Grit thrown up by a steered wheel must be kept off the gears above it. Datum: the steering axis, at the underside of the mounting plate; z up.

- Large gear: 222 mm across its teeth, on the axis, z −46 to −28.
- Pinion: 60 mm across its teeth, centred at y −135, z −47 to −3.
- The wheel fork's round crown, 186 mm in diameter, turns on the axis from z −56 to −46.
- Fork parts turn below z −56, so nothing may hang lower.
- The plate has M5 threads at x ±132, y −140 and y 80.
- An M8 screw head, 13 mm across and 8 mm high, stands under the plate at y 112, and at x 130 or −130 depending on the carrier's corner.
- Once the wheel is out of its fork, it must come off downward for greasing, with fork and gears still in place.
- Wet cement dust and small stones.
- 160 a year.

The guard is a shallow tray hung under the plate. It carries no load but stones, so 1.5 mm DC01 sheet is enough, laser-cut, bent and powder coated.

The tray is 240 mm wide and runs from y −180 to 120. Inside the sheet that leaves 7.5 mm beside the large gear and 13.5 mm beyond the pinion. Its underside lies at z −52, 4 mm above the turning fork.

The crown itself closes the floor: it turns in a 190 mm hole with 2 mm of gap all round. With the wheel out, the tray can therefore be lowered past the crown.

Two flanges turn outward at the top and take the four M5 screws in 6.5 mm holes, which forgive bending errors. The walls stop short of each other at the corners, so every bend is free and no corner needs welding. But these corner slots are 3.5 mm wide, and outside the flanges the walls end 1.5 to 3.5 mm under the plate. The bare sheet would therefore let in dust and stones of up to 3.5 mm, which the gears must not get.

A strip of self-adhesive nitrile foam, which withstands the gears' grease, 1060 x 52 mm and 3 mm thick, closes these gaps. After coating it is stuck upright inside all four walls, with its ends pressed together, and the plate squeezes it by 1.5 mm. Strips at the end walls alone would leave a groove of about 1 mm behind them, along the flanges' bends. The foam leaves 4.5 mm beside the large gear and 10.5 mm beyond the pinion. Two screw holes of the steering motor open under the plate as far out as y −173, so the tray runs on to y −180, where the foam meets whole metal.

Dust and grit under 2 mm would still enter round the crown. A ring of 1 mm nitrile rubber, 210 mm outside and 182 mm inside, is therefore glued onto the floor round the hole. Its lip rubs on the crown's edge and gives way when the tray is lowered; the ring lies 3.5 mm under the large gear. A worn lip lets dust in again, so it must be looked at whenever the gears are greased. Foam and ring are pieces of their own, fitted after coating; the model below is the sheet alone.

The part in build123d (millimetres):

```python
"""Gear guard. A tray under gear and pinion, about the steering axis; the fork's crown turns in its hole. Foam inside the walls and a rubber ring round the crown keep dust out; they are fitted after coating, and aren't drawn. Here z counts from the ground, and the plate's underside lies at z = 340."""

import math
from collections import defaultdict
from build123d import *

CUT = Mode.SUBTRACT
PITCH = {3: 0.5, 4: 0.7, 5: 0.8, 6: 1, 8: 1.25, 10: 1.5, 12: 1.75}  # ISO metric coarse
CLEAR = {3: 3.4, 4: 4.5, 5: 5.5, 6: 6.6, 8: 9, 10: 11, 12: 13.5}  # ISO 273 medium
SKIN = 1.5
BEND_R = 2
BEAM_Z = 350
WHEEL_PLATE_T = 10
GUARD_HALF, GUARD_YS, GUARD_Z, GUARD_FLANGE, GUARD_FLANGE_YS, GUARD_HOLE = 120, (-180, 120), 288, 22, (-155, 95), 190  # the cover of the steering gears


def tan(a):
    return math.tan(math.radians(a))


def turned(profile):
    """A body of revolution about z from (diameter, z) or (diameter, z, chamfer) corners."""
    corners, points = [Vector(p[0] / 2, p[1]) for p in profile], []
    for k, (p, here) in enumerate(zip(profile, corners)):
        beside = (corners[k - 1], corners[(k + 1) % len(corners)])
        points += [here + (other - here).normalized() * p[2] for other in beside] if len(p) > 2 else [here]
    with BuildPart(mode=Mode.PRIVATE) as body:
        with BuildSketch(Plane.XZ):
            with BuildLine():
                Polyline(*points, close=True)
            make_face()
        revolve(axis=Axis.Z)
    return body.part


def facing(at, normal):
    """A place whose z looks along the normal."""
    return Plane(at, z_dir=normal).location


def holes(places, d, deep, tapped=False):
    """Holes into the piece being built, down the -z of each place. A blind tapped hole runs on at its core size under the thread."""
    profile = [(0, 0), (d, 0), (d, -deep), (0, -deep)]
    if tapped:
        core, end = round(d - PITCH[d] + 0.01, 1), -deep - 2 * PITCH[d]
        profile[3:] = [(core, -deep), (core, end), (0, end - 0.3 * core)]
    with Locations(*places):
        add(turned(profile), mode=CUT)


def folded(panels, inward, t=SKIN, r=BEND_R):
    """Sheet metal from flat panels, given by their corners on the outside. Where two panels share an edge it is bent; inward points into the first one."""
    panels = [[Vector(p) for p in panel] for panel in panels]
    sides = lambda panel: list(zip(panel, panel[1:] + panel[:1]))
    normal = lambda panel: sum((a.cross(b) for a, b in sides(panel)), Vector()).normalized()

    def shared(one, other):
        for i, (a, b) in enumerate(sides(one)):
            way = (b - a).normalized()
            for j, (c, d) in enumerate(sides(other)):
                low, high = sorted(((c - a).dot(way), (d - a).dot(way)))
                if max((c - a).cross(way).length, (d - a).cross(way).length) < 1e-3 and min(high, (b - a).length) - max(low, 0) > 1:
                    return i, j, (d - c).dot(way) > 0

    if normal(panels[0]).dot(Vector(inward)) > 0:
        panels[0].reverse()
    bends, setback = [], defaultdict(float)
    for k in range(1, len(panels)):
        parent = next(n for n in range(k) if shared(panels[n], panels[k]))
        if shared(panels[parent], panels[k])[2]:
            panels[k].reverse()
        i, j, _ = shared(panels[parent], panels[k])
        a, b = sides(panels[parent])[i]
        angle = -normal(panels[parent]).get_signed_angle(normal(panels[k]), a - b)
        setback[parent, i] = setback[k, j] = (r + t * (angle > 0)) * tan(abs(angle) / 2)
        bends.append((parent, i, k, j, angle))
    flats = []
    for k, panel in enumerate(panels):
        n, lines = normal(panel), []
        for i, (a, b) in enumerate(sides(panel)):
            way = (b - a).normalized()
            lines.append((a + n.cross(way) * setback[k, i], way))
        flats.append([p + u * ((q - p).cross(v).dot(n) / u.cross(v).dot(n)) for (p, u), (q, v) in zip(lines[-1:] + lines, lines)])
    with BuildPart(mode=Mode.PRIVATE) as sheet:
        for panel in flats:
            extrude(Face(Wire.make_polygon(panel)), t, dir=-normal(panel))
        for parent, i, k, j, angle in bends:
            (a, b), n = sides(flats[parent])[i], normal(flats[parent])
            way = (b - a).normalized()
            low, high = sorted((p - a).dot(way) for p in sides(flats[k])[j])
            a, b = a + way * max(low, 0), a + way * min(high, (b - a).length)
            axis = Axis(a - n * (r + t), way) if angle > 0 else Axis(a + n * r, -way)
            revolve(Face(Wire.make_polygon([a, b, b - n * t, a - n * t])), axis, abs(angle))
    return sheet.part


def guard_screws(z, way=1):
    return [facing((side * (GUARD_HALF + GUARD_FLANGE / 2 + 1), y, z), (0, 0, way)) for side in (-1, 1) for y in (-140, 80)]


(y0, y1), w, top = GUARD_YS, GUARD_HALF, BEAM_Z - WHEEL_PLATE_T - SKIN
floor = [(-w, y0, GUARD_Z), (w, y0, GUARD_Z), (w, y1, GUARD_Z), (-w, y1, GUARD_Z)]
strip = lambda xa, za, xb, zb, ya, yb: [(xa, ya, za), (xa, yb, za), (xb, yb, zb), (xb, ya, zb)]
sides = [panel for x in (-w, w) for panel in (strip(x, GUARD_Z, x, top, y0 + 4, y1 - 4), strip(x, top, x + math.copysign(GUARD_FLANGE, x), top, *GUARD_FLANGE_YS))]
ends = [[(4 - w, y, GUARD_Z), (w - 4, y, GUARD_Z), (w - 4, y, top), (4 - w, y, top)] for y in GUARD_YS]
with BuildPart() as guard:
    add(folded([floor, *sides, *ends], (0, 0, 1)))
    holes([Pos(0, 0, GUARD_Z + SKIN)], GUARD_HOLE, SKIN)
    holes(guard_screws(top + SKIN), CLEAR[5] + 1, SKIN)

result = guard.part
```
